We need the stub shaft on which a welding turntable's head tilts, one at each side. Measure outward from its seat on the head.

The seat has a 25 mm centring bore, at least 4.5 mm deep, and four M8 screws on a 44 mm circle, whose 13 mm heads are 8 mm high. The shaft runs in a bearing insert of 25 mm bore; its inner ring reaches from 21.5 to 48.5 mm, has a 0.6 mm chamfer at each end of its bore and is fixed by set screws. The bearing's housing starts at 20 mm and must not touch the screw heads.

The frame is welded, so the bearing may end up as much as 3 mm nearer the head. The shaft goes in from outside, through a 60 mm hole in the frame. It only turns by hand, through 120 degrees. Worst load: 3.1 kN across the shaft at 29 mm. Annual need: 1,200.

Assembly through a 60 mm hole limits the flange, so it is 58 mm across. At 8 mm thick, with 8 mm screw heads on it, it stays 4 mm from the bearing housing, or 1 mm at the frame's worst. A 24.96 mm pilot, 4 mm long, centres it.

The journal is 24.97 mm and starts at 18.5 mm, 3 mm short of the bearing ring. The ring has to slide by that much before the set screws are tightened, to take up the frame's error. The fillet at the journal's root is 0.5 mm, which fits inside the ring's 0.6 mm chamfer, so the ring reaches the shoulder and slides the full 3 mm. A 1 mm fillet is too big for that chamfer and can stop the ring 0.4 mm short, which leaves only 2.6 mm for certain.

Between flange and journal the shaft is 30 mm thick, the most that clears the screw heads, by 0.5 mm. At the journal's root, 3.1 kN × 10.5 mm makes 33 N m, or about 21 MPa. At the flange it is 25 MPa. The 0.5 mm fillet eases the step less than a 1 mm one would, but at so low a stress the steel bears the sharper step.

C45 bar is turned in two set-ups, drilled for the screws and blackened.

The part in build123d (millimetres):

```python
"""Trunnion."""

from functools import cache
from math import cos, radians, sin
from build123d import *

PLATE_X = 138
UNIT_T = 2
JOURNAL_D = 25
INSERT_W = 15
INSERT_X = PLATE_X + UNIT_T
TRUNNION_D, TRUNNION_T, TRUNNION_LENGTH, TRUNNION_PCD = 58, 8, 49, 44  # the heads of its screws stay 4 mm from the bearing's housing
SHOULDER_D, SHOULDER_PLAY = 30, 3  # the journal has to slide in the insert by the welded frame's error in width
PILOT_D, PILOT_PLAY, PILOT_LENGTH = 25, 0.04, 4
JOURNAL_FIT = JOURNAL_D - 0.03
JOURNAL_FILLET = 0.5  # fits inside the 0.6 mm chamfer of the bearing ring, which has to reach the shoulder
STUB_FIT = PILOT_D - PILOT_PLAY
CASE_FAR = -98
CHEEK_T = 13
TRUNNION_X = CHEEK_T - CASE_FAR
CLEAR = {2.5: 2.9, 3: 3.4, 4: 4.5, 5: 5.5, 6: 6.6, 8: 9, 10: 11}


def polar(radius, angle):
    return radius * cos(radians(angle)), radius * sin(radians(angle))


def circle_of(pcd, count, start=0):
    return [polar(pcd / 2, start + 360 * k / count) for k in range(count)]


def outline(points, plane=Plane.XY):
    """A flat face with straight sides."""
    return Face(Wire.make_polygon([plane.from_local_coords(p) for p in points]))


def section(*points):
    """Half the section of a round piece, as (diameter, height)."""
    return outline([(d / 2, z) for d, z in points], Plane.XZ)


TRUNNION_HOLES = circle_of(TRUNNION_PCD, 4, 45)
SHOULDER_Z = INSERT_X - INSERT_W / 2 - SHOULDER_PLAY - TRUNNION_X


@cache
def make_trunnion():
    pilot, journal = STUB_FIT, JOURNAL_FIT
    with BuildPart() as trunnion:
        revolve(section((0, -PILOT_LENGTH), (pilot - 1, -PILOT_LENGTH), (pilot, 0.5 - PILOT_LENGTH), (pilot, 0), (TRUNNION_D - 1, 0), (TRUNNION_D, 0.5),
                        (TRUNNION_D, TRUNNION_T - 0.5), (TRUNNION_D - 1, TRUNNION_T), (SHOULDER_D, TRUNNION_T), (SHOULDER_D, SHOULDER_Z), (journal, SHOULDER_Z),
                        (journal, TRUNNION_LENGTH - 1), (journal - 2, TRUNNION_LENGTH), (0, TRUNNION_LENGTH)), Axis.Z)
        fillet(trunnion.edges().filter_by(GeomType.CIRCLE).filter_by_position(Axis.Z, SHOULDER_Z, SHOULDER_Z).sort_by(SortBy.RADIUS)[0], JOURNAL_FILLET)
        with Locations(TRUNNION_HOLES):
            Hole(CLEAR[8] / 2)
    return trunnion.part


result = make_trunnion()
```
